Please design the casing half that closes the left side and rear of a bench cabinet. Datum: centre of the base's underside; x right seen from the rear, y forward, z up, mm.

- Base, 198.2 × 389.8: M4 threads at x −90, y −130/0/130 and x ±45, y −184.5. Rubber feet, 20 across, at (±82, ±176).
- Legs: outer faces at x −102.1.
- Deck skirt: inner faces at x −103.5 and y −198.5, from z 386 to the deck at 404.5. Its M4 screws, at y ±121, z 394.5, are only loosened to free the casing.
- Front panel, a separate part: inner face at y 196.3; the joint must not gape.
- Handle: two M5 screws at x ±62.5, z 339, lifting 150 N. Their heads bear on a 170 × 40 × 3 mm steel plate inside, which spreads the handle's moment over the sheet. The base must come up with it.

A fan inside, centred at z 107.5, blows up to 160 m³/h. No 12 mm finger may enter. 1,500 a year.

The handle's pull has to reach the base, so the sheet ends in an 18 mm lip that turns under it. The lip then lifts the base directly, and five screws keep it in place. It is mitred at the corner and notched 23 mm wide for the feet.

The part is 1.2 mm DC01, punched, folded and powder-coated. One vertical fold joins side and rear. At the front edge a 14 mm flange tucks behind the front panel and closes the joint from z 22 up. Below that, a side that ended where the flange's fold begins, at y 193.9, would leave a 2.4 mm gap. So it runs on flat by 2.2 mm there, to y 196.1, and leaves 0.2 mm. A relief cut from z 20.5 to 22, in to y 193.5, parts this strip from the flange, or the fold would tear the sheet; it leaves an opening only 1.5 mm high. The handle's steel plate is a separate part, so the program leaves it out.

The top ends at z 403.7, inside the deck's skirt and 0.8 mm below the deck. Open notches, 8 wide and 14 deep, let the sheet slide off the loosened screws. The skirt hides them.

Side and rear each have 42 slots of 64 × 4 mm, too narrow for a finger. Together they open 212 cm², so even the whole 160 m³/h leaves at about 2 m/s. The lip's holes are 5 mm, to allow for error across the folds.

The part in CadQuery (millimetres):

```python
"""Rear wrapper."""

import cadquery as cq

FEET = [(x, y) for x in (-82, 82) for y in (-176, 176)]
CASE_X, CASE_Y, CASE_H, CASE_T = 103.3, 197.5, 403.7, 1.2  # half width, half depth, height, sheet
LIP, TUCK, TUCK_FROM = 18, 14, 22  # lip under the base, flange behind the other half
STRIP_GAP, RELIEF_H, RELIEF_IN = 0.2, 1.5, 0.4  # strip to front panel; relief cut's height, and its reach past the fold
LIP_SCREWS = [(-90, y) for y in (-130, 0, 130)] + [(x, -184.5) for x in (-45, 45)]  # of one half
SLOT_L, SLOT_W, SLOT_PITCH, SLOT_GROUPS, SLOT_COLUMNS = 64, 4, 8, 27, 76.5
VENT_Z, SIDE_VENT_Y = 128, -45
HANDLE_L = 136
HANDLE_LEG = 11
HANDLE_Z = 339
HANDLE_SPAN = HANDLE_L - HANDLE_LEG
CLEAR_M5 = 5.5
LOOSE_M4 = 5
DECK_SCREW_Y = 121
NOTCH_W, NOTCH_H = 8, 14  # the wrappers slide up round the deck's screws
SIDES = (-1, 1)


def folded(plane, t, start, corner, end):
    """Section of sheet bent square, whose outside runs through these points; the inner radius is t."""
    start, corner, end = cq.Vector(start), cq.Vector(corner), cq.Vector(end)
    back, on = start - corner, end - corner
    back_l, on_l = back.Length, on.Length
    back, on = back.normalized(), on.normalized()

    def at(p, q):
        return (corner + back * p + on * q).toTuple()[:2]

    return (
        plane.moveTo(*at(back_l, 0))
        .lineTo(*at(2 * t, 0))
        .tangentArcPoint(at(0, 2 * t), relative=False)
        .lineTo(*at(0, on_l))
        .lineTo(*at(t, on_l))
        .lineTo(*at(t, 2 * t))
        .tangentArcPoint(at(2 * t, t), relative=False)
        .lineTo(*at(back_l, t))
        .close()
    )


def holes(body, plane, spots, d, depth):
    """Holes in the body, from the plane inward."""
    return body.copyWorkplane(plane).pushPoints(spots).circle(d / 2).cutBlind(-depth)


def vents(body, plane, x, y):
    spots = [
        (x + column * SLOT_COLUMNS, y + group * SLOT_GROUPS + row * SLOT_PITCH)
        for column in (-0.5, 0.5)
        for group in range(-3, 4)
        for row in (-1, 0, 1)
    ]
    return body.copyWorkplane(plane).pushPoints(spots).slot2D(SLOT_L, SLOT_W).cutBlind(-CASE_T)


def wrapper(vent_y):
    """One side and one end."""
    # two halves, as the brake can't close so deep a U
    t = CASE_T
    base = cq.Workplane("XY")
    side = cq.Workplane(cq.Plane((-CASE_X, 0, 0), (0, -1, 0), (-1, 0, 0)))
    end = cq.Workplane("XZ", origin=(0, -CASE_Y, 0))

    half = folded(
        base.workplane(offset=t), t, (-CASE_X, CASE_Y - 3 * t), (-CASE_X, -CASE_Y), (CASE_X, -CASE_Y)
    ).extrude(CASE_H - t)
    tuck = folded(
        base.workplane(offset=TUCK_FROM), t, (TUCK - CASE_X, CASE_Y - t), (-CASE_X, CASE_Y - t), (-CASE_X, 0)
    ).extrude(CASE_H - TUCK_FROM)
    half = half.union(tuck)

    # below the flange the side runs on flat, parted from the flange's fold by a relief cut
    fold_y, relief_z = CASE_Y - 3 * t, TUCK_FROM - RELIEF_H
    strip = (
        cq.Workplane("XY", origin=(-CASE_X, fold_y, t))
        .rect(t, 2 * t - STRIP_GAP, centered=False)
        .extrude(relief_z - t)
    )
    relief = (
        cq.Workplane("XY", origin=(-CASE_X, fold_y - RELIEF_IN, relief_z))
        .rect(t, 2 * t + RELIEF_IN, centered=False)
        .extrude(RELIEF_H)
    )
    half = half.union(strip).cut(relief)
    for plane, reach, run in (("XZ", CASE_X, CASE_Y), ("YZ", CASE_Y, CASE_X)):
        lip = folded(cq.Workplane(plane), t, (-reach, LIP), (-reach, -t), (LIP - reach, -t))
        half = half.union(lip.extrude(run - 5 * t, both=True))

    # the lips are mitred, and notched for the feet
    x, y = CASE_X - t, CASE_Y - t
    end_lip = (
        cq.Workplane("XY")
        .polyline([(-x, -CASE_Y), (x, -CASE_Y), (x - LIP, LIP - CASE_Y), (LIP - x, LIP - CASE_Y)])
        .close()
        .extrude(-t)
    )
    side_lip = (
        cq.Workplane("XY")
        .polyline([(-CASE_X, y), (-CASE_X, -y), (LIP - CASE_X, LIP - y), (LIP - CASE_X, y - LIP)])
        .close()
        .extrude(-t)
    )
    feet = cq.Workplane("XY").pushPoints(FEET).rect(23, 23).extrude(-t)
    waste = cq.Workplane("XY").rect(2 * CASE_X, 2 * CASE_Y).extrude(-t)
    half = half.cut(waste.cut(end_lip).cut(side_lip).union(feet))

    half = vents(half, side, -vent_y, VENT_Z)
    half = (
        half.copyWorkplane(side)
        .pushPoints([(s * DECK_SCREW_Y, CASE_H) for s in SIDES])
        .rect(NOTCH_W, 2 * NOTCH_H)
        .cutBlind(-t)
    )
    half = holes(half, base, LIP_SCREWS, LOOSE_M4, t)
    return holes(half, end, [(s * HANDLE_SPAN / 2, HANDLE_Z) for s in SIDES], CLEAR_M5, t)


rear = vents(wrapper(SIDE_VENT_Y), cq.Workplane("XZ", origin=(0, -CASE_Y, 0)), 0, VENT_Z)

result = rear
```
